- Left of two beams that form a roll former's bed; 40 a year.
- Datum: x from the machine's middle, y from the bed's front end, z from the floor.
- End plates' inner faces: y = 10 and 5,790.
- On top, z = 710: a 20 mm wall centred at x = -205, and two shear studs with 20 mm spigots at x = -180, y = 52 and 432.
- Below, z = 490: legs from x = -260 to -150, y = 1,160 to 1,820 and 3,640 to 4,300; a 16 mm deck strut, y = 3,624 to 3,640.
- Inner side: seven cross members at z = 600, one at y = 3,471; a 16 mm deck bulkhead at y = 3,245, welded to web and flanges, which with the strut leads the main chain's pull on the deck back into the bed.
- Outer side: two 16 mm knees at y = 3,439 and 3,503, welded to web and flanges, which carry the outboard bearing; 12 mm guard spigots at y = 3,328 and 3,614, z = 600; an M6 earth bolt at y = 1,000, z = 550; four 8 mm cable rods, with feet 900 either side of y = 1,280, 2,100, 3,060 and 4,850, at z = 650, 560, 675 and 650.
- Loads: half of 3,000 kg, spread evenly; a bearing's 9.0 kN down at x = -430, y = 3,471.
- A crane handles it bare.

The rolls stay in line only if the bed hardly sags. Half the machine is 3,000 x 9.81 / 2 / 5,800 = 2.5 N/mm, and the longest overhang is 1,500 mm, behind the rear leg. An I-section 220 mm high and 110 mm wide, with an 8 mm web and 12 mm flanges, sees 2.9 kN m there, about 9 MPa, and sags by some 0.2 mm.

Its web stands right under the wall, so the wall's load does not bend the flange. The outboard bearing would twist such an open section, but the cross member behind the web at y = 3,471 takes that moment.

No standard rolled section has these sizes: an IPE 220 is as high and as wide, but its web is 5.9 mm and its flanges are 9.2 mm thick. So the beam is welded from S235 plate, two flanges of 110 x 12 mm and a web of 196 x 8 mm, and straightened before it is drilled. All three are 5,780 mm long, which leaves room for the end plates. All holes are drilled on a portal mill. Those for spigots and rods place the small parts for welding without measuring.

At 191 kg it needs a crane, so two 18 mm shackle holes go through the top flange's inner half, 1,570 mm either side of the middle.

The model, in OpenSCAD:

```openscad
// Left beam, drawn about its own middle, which lies at x = -205, y = 2900, z = 600 in the machine; the axes point the same way.

$fn = 96;
eps = 0.1;

BED_L = 5800;
BED_W = 520;
BED_TOP = 710;
BEAM_H = 220;
BEAM_W = 110;
BEAM_WEB = 8;
BEAM_FLANGE = 12;
BEAM_X = (BED_W - BEAM_W) / 2;
END_PLATE_T = 10;
CROSS_Z = BED_TOP - BEAM_H / 2;
// shackle holes for the bare beams, in their inner flanges
SLING_D = 18;
SLING_EDGE = 24;
SLING_Y = [1330, 4470];
STAY_SPIGOT = 12;
CABLE_ROD_D = 8;
CABLE_ROD_L = 1800;
CABLE_RODS = [[1280, 650], [2100, 560], [3060, 675], [4850, 650]];
STATIONS = 16;
PITCH = 285.75;
LAST_Y = 1185;
DRIVE_STATION = 8;
DRIVE_Y = LAST_Y + (STATIONS - DRIVE_STATION) * PITCH;
SHEAR_Y = 242;
STUD_GRID = [360, 380];
STUD_SPIGOT = 20;
CONSOLE_BOLT_CLEARANCE = 6.6;
BED_STUD_AT = [1000, 550];
SIDES = [1, -1];

module beam_profile() {
    difference() {
        square([BEAM_W, BEAM_H], center = true);
        for (s = SIDES)
            translate([s * (BEAM_WEB + BEAM_W) / 2, 0])
                square([BEAM_W, BEAM_H - 2 * BEAM_FLANGE], center = true);
    }
}

// A hole down through the top flange; y is measured along the bed.
module flange_hole(d, x, y) {
    translate([x, y - BED_L / 2, BEAM_H / 2 - BEAM_FLANGE - eps])
        cylinder(d = d, h = BEAM_FLANGE + 2 * eps);
}

// A hole across the web; y is measured along the bed, z from the floor.
module web_hole(d, y, z) {
    translate([0, y - BED_L / 2, z - CROSS_Z])
        rotate([0, 90, 0])
            cylinder(d = d, h = BEAM_WEB + 2 * eps, center = true);
}

// Holes for shear studs, shackles, cable rods, earth bolt and guard stays.
module beam_holes() {
    for (s = SIDES)
        flange_hole(STUD_SPIGOT, BEAM_X - STUD_GRID[0] / 2, SHEAR_Y + s * STUD_GRID[1] / 2);
    for (y = SLING_Y)
        flange_hole(SLING_D, BEAM_W / 2 - SLING_EDGE, y);
    for (rod = CABLE_RODS, s = SIDES)
        web_hole(CABLE_ROD_D + 0.2, rod[0] + s * CABLE_ROD_L / 2, rod[1]);
    web_hole(CONSOLE_BOLT_CLEARANCE, BED_STUD_AT[0], BED_STUD_AT[1]);
    for (s = SIDES)
        web_hole(STAY_SPIGOT, DRIVE_Y + s * PITCH / 2, CROSS_Z);
}

difference() {
    rotate([90, 0, 0])
        linear_extrude(height = BED_L - 2 * END_PLATE_T, center = true)
            beam_profile();
    beam_holes();
}
```
